Users want to hang a stylus in a pocket, on cloth up to 1 mm thick. The clip is held at the barrel's end, between the barrel (8.5 mm outside, 6.6 mm bore) and a cap with an 8.5 mm flange, whose spigot is pressed into the bore. At its free end it carries a 4.5 mm steel ball that presses on the barrel. When the stylus is parked, a holder reaches 4.5 mm out from the stylus's axis, between 16 and 22 mm from the barrel's end, and the clip has to pass over it. Nothing may stand more than 12 mm from the axis. The clip must keep its spring after years of use; 3,000 are needed a year.

A thin spring that is trapped under a flange suits a single strip of hard 301 stainless, 0.5 mm thick, laser cut and folded once.

At one end a ring, 8.9 mm outside with a 6.8 mm hole, slips over the cap's spigot and is held between flange and barrel. The arm turns down with a 2 mm inside radius and runs 6.25 mm from the axis, so a straight arm clears the parked holder by 1.75 mm. At that distance a 4.5 mm ball on its end just meets the barrel, and reaches 8.75 mm out.

The arm is 38.5 mm long and tapers from 6 to 2.5 mm, which spreads the bending along it. It is folded 3° too far, so the ball presses with about 1 N. Pushed back by the barrel, the arm bows inward by about 0.4 mm where it passes the holder, and still clears it by about 1.35 mm. With 1 mm of cloth under it, the root sees roughly 210 MPa, well inside the spring range.

The model, in CadQuery:

```python
"""Stylus clip, drawn in place with a straight arm and a 90° fold; it is made with a fold of 93°."""

import cadquery as cq

BARREL_D = 8.5
BORE = 6.6
CLIP_T = 0.5
CLIP_R = 2
CLIP_OUT = 6.5
CLIP_L = 38.5
CLIP_W = 6
CLIP_TIP = 2.5
CLIP_SHOULDER = 2
CLIP_RING = (BARREL_D + 0.4, BORE + 0.2)

inner_y = -CLIP_OUT + CLIP_T / 2
outer_y = -CLIP_OUT - CLIP_T / 2
bend_y = inner_y + CLIP_R

# A strip with a bend of that inner radius
strip = (
    cq.Workplane("YZ")
    .moveTo(0, 0)
    .lineTo(bend_y, 0)
    .tangentArcPoint((inner_y, -CLIP_R), relative=False)
    .lineTo(inner_y, -CLIP_L)
    .lineTo(outer_y, -CLIP_L)
    .lineTo(outer_y, -CLIP_R)
    .tangentArcPoint((bend_y, CLIP_T), relative=False)
    .lineTo(0, CLIP_T)
    .close()
    .extrude(CLIP_W / 2, both=True)
)

outline = (
    cq.Workplane("XZ")
    .polyline([
        (-CLIP_W / 2, 1),
        (-CLIP_W / 2, -CLIP_SHOULDER),
        (-CLIP_TIP / 2, -CLIP_L),
        (CLIP_TIP / 2, -CLIP_L),
        (CLIP_W / 2, -CLIP_SHOULDER),
        (CLIP_W / 2, 1),
    ])
    .close()
    .extrude(2 * CLIP_OUT)
)

ring = cq.Workplane("XY").circle(CLIP_RING[0] / 2).extrude(CLIP_T)
bore = cq.Workplane("XY").circle(CLIP_RING[1] / 2).extrude(CLIP_T)

clip = strip.intersect(outline).union(ring).cut(bore)

result = clip
```
